Thumb piece for the release spring of a server power module, 200,000 a year. It is pushed on by hand in assembly and must stay on.

It sits on a steel tongue 1 mm thick, 8 wide and 9.5 long, which ends at shoulders 10.8 wide. A barb 3 x 3 mm is lanced from the tongue. Its free end lies 4.4 mm from the shoulders, points at them and stands 0.45 mm proud of the face toward the handle.

Requirements:
- The thumb presses on the opposite face, toward the handle, about 16 mm from the shoulders, normally with 10 N and at most 20 N.
- On the thumb side there is 2.5 mm of room from the tongue's middle plane, up to 22 mm from the shoulders; the next module begins there.
- Exhaust air up to 60 °C flows past; flame-retardant to V0.

The barb already provides the fastening, so the grip only needs a pocket and a window. It is moulded in V0 polycarbonate, 21.5 x 14 x 3.8 mm; half the thickness, 1.9 mm, keeps it inside the room on the thumb side.

The pocket is 9.7 x 8.2 x 1.2 mm, 0.2 mm over the tongue each way, and leaves 1.3 mm of wall above and below. A slide draws it from the end. The barb, 1 mm thick and only 3 mm long, is too stiff to spring. Tongue and barb together stand 1.45 mm high, so the pocket's wall bows out by 0.25 mm as it passes over the barb. It has to snap back when the barb reaches a window about 4 x 4.5 mm. This opens through one face, so the mould needs no undercut for it.

As drawn, the wall is too thick for this. Held at both sides of the pocket, it strains by about 12 x 0.25 x 1.3 / 8.2² = 5.8%, and polycarbonate takes about 4% once. It may crack or stay bowed, and then the grip may come off. The wall on the barb's side must be thinned to 0.8 mm, by a recess 0.5 mm deep in its outer face over the whole pocket; the strain is then about 3.6%.

On the other face a hollow 1.4 mm deep, centred 15.7 mm from the mouth, tells the thumb where to press. It begins beyond the pocket's end, so it does not thin the pocket's wall. The outline tapers 2° from the middle plane, where the mould parts, and the rims are rounded by 0.9 mm for the thumb.

The part in CadQuery (millimetres):

```python
"""Latch grip. x runs along the leaf's tongue, +z faces the handle."""

import cadquery as cq

LEAF_T = 1
GRIP_L, GRIP_H, GRIP_T, TONGUE_L, TONGUE_W = 21.5, 14, 3.8, 9.5, 8
BARB = 3
BARB_AT = 4.4
SLOT = (TONGUE_L + 0.2, TONGUE_W + 0.2, LEAF_T + 0.2)  # in the grip

outline = (
    cq.Sketch()
    .rect(GRIP_L, GRIP_H)
    .vertices(">X")
    .fillet(3)
    .reset()
    .vertices("<X")
    .fillet(1.5)
    .reset()
)
grip = (
    cq.Workplane("XY", origin=(GRIP_L / 2, 0, 0))
    .placeSketch(outline)
    .extrude(GRIP_T / 2, taper=2)
    .faces(">Z")
    .edges()
    .fillet(0.9)
)
grip = grip.mirror("XY", (0, 0, 0), union=True)

# the barb clicks into this window
window = (
    cq.Workplane("XY", origin=(BARB_AT - 0.15 + (BARB + 1) / 2, 0, LEAF_T / 2 + 0.1))
    .rect(BARB + 1, BARB + 1.5)
    .extrude(GRIP_T / 2, taper=-2)
)

# hollow for the thumb
hollow = (
    cq.Workplane("XY", origin=(GRIP_L - 5.8, 0, LEAF_T / 2))
    .placeSketch(cq.Sketch().rect(7, GRIP_H - 5).vertices().fillet(1.5).reset())
    .extrude(GRIP_T / 2, taper=-20)
    .mirror("XY", (0, 0, 0))
)

slot = cq.Workplane("XY").box(*SLOT, centered=(False, True, True))

result = grip.cut(window).cut(hollow).cut(slot)
```
